- Holds a 100 W servo in a robot's forearm and lets the fitter tension its belt.
- Datum: the motor's axis, on the motor's mounting face; the belt pulls along X.
- Motor: 40 mm square, 0.65 kg, with a 30 mm pilot 2.5 mm high and four M3 threads on a 46 mm circle at 45°.
- Forearm: four pads, level with the motor's face, with M3 threads at X ±14, Y ±29. The motor hangs through a 46 mm square window between them.
- The pulley's hub begins 10 mm above the face.
- Free width between the casting's bosses: 78 mm along Y.
- Belt adjustment: at least 1 mm either way.
- Peak torque 1.0 N m; belt pull about 60 N at peak.
- Dry and enclosed. 300 needed each year.

Motor face and pads are level, so a flat plate can lie across both with no bends or spacers. Laser-cut S235, 3 mm thick, is enough for a 0.65 kg motor and a 60 N pull. It also takes in the 2.5 mm pilot completely. Zinc plating protects it.

The plate is 48 × 68 mm, which leaves 5 mm on each side between the bosses. A 30.3 mm hole centres the motor, and four 3.4 mm holes take its screws.

The screws to the forearm pass through slots along X with 3 mm between their end centres. The motor can move 1.5 mm either way, which sets the belt's tension without an idler. The screw heads end about 6 mm above the motor's face, clear of the pulley's hub.

CAD program (build123d, mm):

```python
"""J5 motor plate."""

import math
from types import SimpleNamespace as Sizes
from build123d import *

def on_circle(angles, diameter, at=(0, 0)):
    return [(at[0] + diameter / 2 * math.cos(math.radians(a)), at[1] + diameter / 2 * math.sin(math.radians(a))) for a in angles]


def circle_of(count, diameter, start=0.0, at=(0, 0)):
    return on_circle([start + 360 * k / count for k in range(count)], diameter, at)


def corners(x, y, at=(0, 0)):
    return [(at[0] + i * x, at[1] + j * y) for i, j in ((1, -1), (1, 1), (-1, 1), (-1, -1))]


def oblong(x0, x1, y0, y1, r):
    """The rounds of a rectangle; r: one radius, or one for each corner from the lower right."""
    a, b, c, d = r if isinstance(r, tuple) else (r,) * 4
    return ((x1 - a, y0 + a, a), (x1 - b, y1 - b, b), (x0 + c, y1 - c, c), (x0 + d, y0 + d, d))


CLEAR = {2.5: 2.9, 3: 3.4, 4: 4.5, 5: 5.5, 6: 6.6, 8: 9, 10: 11}
SMALL_PLUG = (10, 8)
SERVO_40 = Sizes(side=40, corner=7, flange=5, long=95, pilot=30, holes=circle_of(4, 46, 45), screw=3, shaft=8, end=3, cap=30, cap_long=20, plug=SMALL_PLUG)
SLOT = 3
J5_PLATE, J5_PLATE_HOLES, J5_PLATE_SHEET = oblong(-24, 24, -34, 34, 6), corners(14, 29), 3


def arcs(rounds, inset=0.0, least=2.0):
    """Each round of an outline, set in by inset, as x, y, radius and the angles at which the outline enters and leaves it."""
    normals = [math.atan2(b[1] - a[1], b[0] - a[0]) - math.acos((a[2] - b[2]) / math.dist(a[:2], b[:2])) for a, b in zip(rounds, (*rounds[1:], rounds[0]))]
    out = []
    for (x, y, r), a, b in zip(rounds, (normals[-1], *normals), normals):
        sweep = (b - a) % math.tau if r > 0 else -((a - b) % math.tau)
        kept = math.copysign(max(math.copysign(1, r) * (r - inset), min(abs(r), least)), r)
        shift = (kept - r + inset) / math.cos(sweep / 2) if abs(kept - r + inset) > 1e-9 else 0
        out.append((x - shift * math.cos(a + sweep / 2), y - shift * math.sin(a + sweep / 2), kept, a, a + sweep))
    return out


def outline(rounds, inset=0.0, z=0.0):
    spots = [[Vector(x + r * math.cos(t), y + r * math.sin(t), z) for t in (a, (a + b) / 2, b)] for x, y, r, a, b in arcs(rounds, inset)]
    return Wire([edge for arc, after in zip(spots, (*spots[1:], spots[0])) for edge in (Edge.make_three_point_arc(*arc), Edge.make_line(arc[2], after[0]))])


def profile(rounds, inset=0.0):
    return Face(outline(rounds, inset))


rounds = J5_PLATE
thick = J5_PLATE_SHEET
servo = SERVO_40
motor_at = (0, 0)
slots = J5_PLATE_HOLES
size = 3
turn = 0

with BuildPart() as plate:
    with BuildSketch():
        add(profile(rounds))
        with Locations(motor_at):
            Circle(servo.pilot / 2 + 0.15, mode=Mode.SUBTRACT)
            with Locations(servo.holes):
                Circle(CLEAR[servo.screw] / 2, mode=Mode.SUBTRACT)
        with Locations(slots):
            SlotCenterToCenter(SLOT, CLEAR[size], turn, mode=Mode.SUBTRACT)
    extrude(amount=thick)

result = plate.part
```
